A small quadcopter flies close to walls and people, and needs one light guard around and above its four rotors. Heights are from the floor, positions from the centre, x forward.

- Rotors at (±41, ±41) mm: blades 66 mm across, between z 56 and 63; hubs up to z 63.6.
- It is held at (±71.5, ±71.5) mm on pads at z 54, each with a 3.6 mm socket 0.8 mm deep and a 1.7 mm screw from below.
- A camera bracket, 20.2 mm wide, grips a bar 3.8 mm wide at x 77.6, from z 55.5 to 58.5. It is screwed at (79, 0), with a 3.4 mm spigot entering 1.5 mm from above.
- The camera pod, 17.4 mm wide, fills x 54.6 to 73 above z 61. It tilts up by as much as 30°, which takes its top back to x 48.
- A speaker tower 42 mm across stands at the centre; the guard is lowered over it.
- Overall width: 195 mm at most.
- Loads: 20 N down anywhere, 30 N from the side.
- 20,000 a year.

Stiffness for little mass decides this part, so it is an open cage in PA6-GF30, moulded in one straight pull.

The rim is 3.8 × 3 mm and follows the four discs, 10.7 mm outside the blade tips, and 9.4 mm where it turns in to the side and rear waists. That leaves room for it to bend, and makes the guard 177 mm wide. Sixteen ribs arch from the lobes up to four rings at z 70 to 73. An octagon ties the rings together and clears the tower.

Three waists have one rib each. The front has two, at y ±12, so that the camera's bracket fits between them with 0.2 mm to spare on each side.

The ribs pass about 6 mm above the blades. Pressed with 20 N, the cage may use up most of that, so this needs a test.

Blocks 7.6 mm wide reach down to the four pads. Their short spigots take the side load off the screws. The openings inside the octagon and the rings narrow upward, so the guard stays on the mould's core when it opens.

The model, in FreeCAD:

```python
"""Guard."""

import FreeCAD as App
import Part
from FreeCAD import Vector
from math import cos, radians, sin, sqrt, tan

MOTOR_PITCH = 82
MOTOR_XY = MOTOR_PITCH / 2
MOTOR_R = MOTOR_XY * sqrt(2)
ARM_ANGLES = (45, 135, 225, 315)  # front left, rear left, rear right, front right
DRAFT = 1
RIB_DRAFT = 0.6
SCREW_PILOT = 1.35
SCREW_CLEAR = 2
SPIGOT_D, SPIGOT_SEAT_D = 3.4, 3.6
PADDLE_TOP = 54
CORNER_SCREW_R, CORNER_SPIGOT_H = 43.2, 0.8
RIM_R, RIM_W, RIM_Z, RIM_TOP = 45.6, 3.8, 55.5, 58.5
LOBE_END, BLEND_R, WAIST_R = 15, 28, 11
SIDE_WAIST, FRONT_WAIST = (73.6, 37), (77.6, 30)  # distance from the middle, slope of its flanks
CAGE_Z, CAGE_TOP = 70, 73
RING_D, RING_T = 38.4, 1.4
OCTAGON_IN, OCTAGON_DIAGONAL_IN, OCTAGON_T, OCTAGON_CORNER = 38.6, 43.8, 2.4, 9
LOBE_RIB_ANGLES, LOBE_RIB_T = (-57, -19, 19, 57), 1.9
LOBE_RIB_OVER = ((18.5, CAGE_TOP), (35, 68.8), (47.1, 58))
LOBE_RIB_UNDER = ((18.5, CAGE_Z), (33.4, 66.2), (44.2, 56.6))
WAIST_RIB_T, FRONT_RIB_Y = 3.4, 12
BLOCK_FROM, BLOCK_W = 39.3, 7.6
NOSE_X, NOSE_D, NOSE_SPIGOT_H = 79, 6, 1.5
ORIGIN, Z_AXIS = Vector(0, 0, 0), Vector(0, 0, 1)


def lean(height, draft=DRAFT):
    return abs(height) * tan(radians(draft))


def arc(a, b, c):
    return Part.Arc(a, b, c).toShape()


def line(a, b):
    return Part.LineSegment(a, b).toShape()


def pin(d, z0, z1, at, draft=RIB_DRAFT):
    """A boss or cored hole, d across at z0 and narrowing toward z1."""
    wide, narrow = d / 2, d / 2 - lean(z1 - z0, draft)
    low, high = (wide, narrow) if z1 > z0 else (narrow, wide)
    return Part.makeCone(low, high, abs(z1 - z0), Vector(at[0], at[1], min(z0, z1)))


def rod(d, z0, z1, at):
    return Part.makeCylinder(d / 2, z1 - z0, Vector(at[0], at[1], z0))


def rounded(centres, r, z):
    """A closed outline at z, with corners of radius r about these centres, counterclockwise from the +x side."""
    turn = 360 / len(centres)
    corners = []
    for i, (x, y) in enumerate(centres):
        angles = [radians((i + part) * turn) for part in (0, 0.5, 1)]
        corners.append([Vector(x + r * cos(a), y + r * sin(a), z) for a in angles])
    edges = []
    for corner, after in zip(corners, corners[1:] + corners[:1]):
        edges += [arc(*corner), line(corner[2], after[0])]
    return Part.Wire(edges)


def block(size, z0, z1, at=(0, 0), draft=RIB_DRAFT, corner=0):
    """A drafted block, of that size at z0 and narrowing toward z1."""
    wires = []
    for z, less in ((z0, 0), (z1, lean(z1 - z0, draft))):
        inset = corner if corner else less
        x, y = size[0] / 2 - inset, size[1] / 2 - inset
        points = [(at[0] + i * x, at[1] + j * y) for i, j in ((1, 1), (-1, 1), (-1, -1), (1, -1))]
        if corner:
            wires.append(rounded(points, corner - less, z))
        else:
            wires.append(Part.makePolygon([Vector(px, py, z) for px, py in points + points[:1]]))
    return Part.makeLoft(wires, True, True)


def turned(x, y, angle):
    return x * cos(radians(angle)) - y * sin(radians(angle)), x * sin(radians(angle)) + y * cos(radians(angle))


def arms(radius):
    return [turned(radius, 0, a) for a in ARM_ANGLES]


def rim_flank(waist, out):
    """From the middle of a lobe to the start of a waist's straight on the +y side: the points of the rim's line, set out by so much."""
    reach, slope = waist
    on = lambda centre, r, angle: centre + Vector(sin(radians(angle)), cos(radians(angle)), 0) * r
    lobe = Vector(-MOTOR_XY, MOTOR_XY, 0)
    blend = on(lobe, RIM_R - BLEND_R, LOBE_END)
    straight = on(blend, BLEND_R, slope)
    foot = reach + WAIST_R * (1 - cos(radians(slope)))
    hollow = on(Vector(straight.x + (straight.y - foot) / tan(radians(slope)), foot, 0), WAIST_R, slope)
    return [on(lobe, RIM_R + out, -45), on(lobe, RIM_R + out, 0), *(on(blend, BLEND_R + out, a) for a in (LOBE_END, (LOBE_END + slope) / 2, slope)),
            *(on(hollow, out - WAIST_R, a) for a in (slope, slope / 2, 0))]


def rim_plan(out, z):
    sides = []
    for angle, waist in ((0, SIDE_WAIST), (90, SIDE_WAIST), (180, SIDE_WAIST), (270, FRONT_WAIST)):
        sides.append([[Vector(*turned(side * p.x, p.y, angle), z) for p in rim_flank(waist, out)] for side in (1, -1)])
    edges = []
    for (left, right), (_, after) in zip(sides, sides[1:] + sides[:1]):
        edges += [
            arc(*right[2:5]),
            line(*right[4:6]),
            arc(*right[5:8]),
            line(right[7], left[7]),
            arc(left[7], left[6], left[5]),
            line(left[5], left[4]),
            arc(left[4], left[3], left[2]),
            arc(left[2], left[0], after[2]),  # round the lobe to the next side
        ]
    return Part.Wire(edges)


def octagon(out, z):
    far = OCTAGON_IN - OCTAGON_CORNER
    near = (OCTAGON_DIAGONAL_IN - OCTAGON_CORNER) * sqrt(2) - far
    centres = [turned(x, y, a) for a in (0, 90, 180, 270) for x, y in ((far, near), (near, far))]
    return rounded(centres, OCTAGON_CORNER + out, z)


def waist_arch(reach):
    """Upper and lower line of a rib from the octagon down to a waist."""
    start = OCTAGON_IN + OCTAGON_T / 2
    middle = start + 0.56 * (reach - start)
    return ((start, CAGE_TOP), (middle, 69.2), (reach + 0.6, 58)), ((start, CAGE_Z), (middle - 1.5, 66.6), (reach - 1.6, 56.6))


def guard_rib(over, under, thickness):
    over = [Vector(x, -thickness, z) for x, z in over]
    under = [Vector(x, -thickness, z) for x, z in under]
    corner = Vector(over[-1].x, -thickness, under[-1].z)
    profile = Part.Wire([
        arc(*over),
        line(over[-1], corner),
        line(corner, under[-1]),
        arc(*reversed(under)),
        line(under[0], over[0]),
    ])
    rib = Part.Face(profile).extrude(Vector(0, 2 * thickness, 0))
    return rib.common(block((4 * RIM_R, thickness), RIM_Z, CAGE_TOP + 1))


def guard_ribs():
    """All ribs, each in its place."""
    lobe_rib = guard_rib(LOBE_RIB_OVER, LOBE_RIB_UNDER, LOBE_RIB_T)
    side_rib = guard_rib(*waist_arch(SIDE_WAIST[0]), WAIST_RIB_T)
    front_rib = guard_rib(*waist_arch(FRONT_WAIST[0]), WAIST_RIB_T)
    ribs = [lobe_rib.rotated(ORIGIN, Z_AXIS, b).translated(Vector(MOTOR_R, 0, 0)).rotated(ORIGIN, Z_AXIS, a)
            for a in ARM_ANGLES for b in LOBE_RIB_ANGLES]
    ribs += [side_rib.rotated(ORIGIN, Z_AXIS, a) for a in (90, 180, 270)]
    return ribs + [front_rib.translated(Vector(0, y, 0)) for y in (FRONT_RIB_Y, -FRONT_RIB_Y)]


def octagon_prism(out, more):
    """Set out by so much at the cage's underside, and by more at its top."""
    return Part.makeLoft([octagon(out, CAGE_Z), octagon(out + more, CAGE_TOP)], True, True)


def cage_openings():
    """The rooms inside the octagon and the four rings. They narrow upward, so that the guard stays on the core's islands."""
    slope = lean(CAGE_TOP - CAGE_Z)
    outside = octagon_prism(OCTAGON_T, slope)
    rooms = [pin(RING_D - 2 * RING_T, CAGE_Z, CAGE_TOP, at, DRAFT).cut(outside) for at in arms(MOTOR_R)]
    return rooms + [octagon_prism(0, -slope)]


def make_rim():
    outer, inner = [
        Part.makeLoft([rim_plan(side * (RIM_W / 2 - lean(z - RIM_Z)), z) for z in (RIM_Z, RIM_TOP)], True, True)
        for side in (1, -1)
    ]
    rim = outer.cut(inner)
    top_edges = [e for e in rim.Edges if all(abs(v.Z - RIM_TOP) < 1e-4 for v in e.Vertexes)]
    return rim.makeFillet(0.5, top_edges)


def make_guard():
    block_to = RIM_R + 0.9
    guard = octagon_prism(OCTAGON_T, -lean(CAGE_TOP - CAGE_Z))
    guard = guard.fuse([pin(RING_D, CAGE_Z, CAGE_TOP, at, DRAFT) for at in arms(MOTOR_R)]).removeSplitter()
    guard = guard.cut(cage_openings())
    guard = guard.fuse([make_rim()] + guard_ribs()).removeSplitter()

    for z in (RIM_TOP, PADDLE_TOP):
        corner_block = block((block_to - BLOCK_FROM, BLOCK_W), RIM_Z, z, (MOTOR_R + (block_to + BLOCK_FROM) / 2, 0), corner=1.5)
        guard = guard.fuse([corner_block.rotated(ORIGIN, Z_AXIS, a) for a in ARM_ANGLES]).removeSplitter()

    screws = arms(MOTOR_R + CORNER_SCREW_R)
    nose = (NOSE_X, 0)
    bosses = [pin(SPIGOT_D, PADDLE_TOP, PADDLE_TOP - CORNER_SPIGOT_H, at, 5) for at in screws]
    bosses.append(rod(NOSE_D, RIM_Z, RIM_TOP, nose))
    guard = guard.fuse(bosses).removeSplitter()

    holes = [pin(SCREW_PILOT + 0.12, PADDLE_TOP - CORNER_SPIGOT_H, RIM_TOP - 0.9, at) for at in screws]
    holes.append(pin(SPIGOT_SEAT_D, RIM_TOP, RIM_TOP - NOSE_SPIGOT_H, nose, 3))
    holes.append(rod(SCREW_CLEAR, RIM_Z, RIM_TOP, nose))
    return guard.cut(holes).removeSplitter()


result = make_guard()
Part.show(result)
```
